Heat escapes sideways from the well of a dry bath into a case full of electronics, and three of these pieces, stacked, keep it in. That makes 6,000 a year.

Heights count from the heated tray's top face, plan sizes from the well's centre. The well's plastic wall measures 111 × 142 mm outside near the tray and widens to 111.6 × 142.6 mm at 36 mm up, where a step ends it. The stack hangs under that step, each piece glued to the wall, and must pass through a hole of 132 × 164 mm in the deck, 30.5 to 33.5 mm up. Screw heads on the tray rise to 3 mm, and two thermal switches stand 83.5 mm ahead of the centre. The wall runs at up to 100 °C, the room is at 25 °C, and nothing loads the pieces.

Only heat matters here, so I use needled glass-fibre felt, which stands 100 °C without trouble. It is cut from sheet with a steel-rule die: a cheap tool, and quick for 6,000 flat frames.

The opening is 111.6 × 142.6 mm, so a frame slides up the wall and is snug at the top. The web is 10 mm wide. That brings the outside to 131.6 × 162.6 mm, which just passes the deck's hole and stays 2 mm clear of the thermal switches.

Each frame is 10 mm thick. Three fill 30 mm under the step and end 6 mm above the tray, over the screw heads. With felt of 0.04 W/mK the band loses 0.04 × 0.0164 m² × 75 K / 0.010 m = 5 W. The corners are rounded, 1.5 mm inside and 3 mm outside.

The model, in build123d:

```python
"""Lagging: one frame, centred on the well. Its underside is at z = 0, which in the stack lies 6, 16 or 26 mm above the tray."""

from build123d import *

SKIN = 2.5
BLOCK, BLOCK_PLAY = (105, 68, 38), 1
WELL = BLOCK[0] + BLOCK_PLAY, 2 * BLOCK[1] + BLOCK_PLAY
LAGGING_T = 10


def grown(size, by):
    return size[0] + 2 * by, size[1] + 2 * by


LAGGING_PAD = (grown(WELL, SKIN + 0.3), LAGGING_T, LAGGING_T)
PAD_R = 1.5, 3


def frame_pad(inner, web, t):
    with BuildPart() as pad:
        with BuildSketch():
            RectangleRounded(*grown(inner, web), PAD_R[1])
            RectangleRounded(*inner, PAD_R[0], mode=Mode.SUBTRACT)
        extrude(amount=t)
    return pad.part


result = frame_pad(*LAGGING_PAD)
```
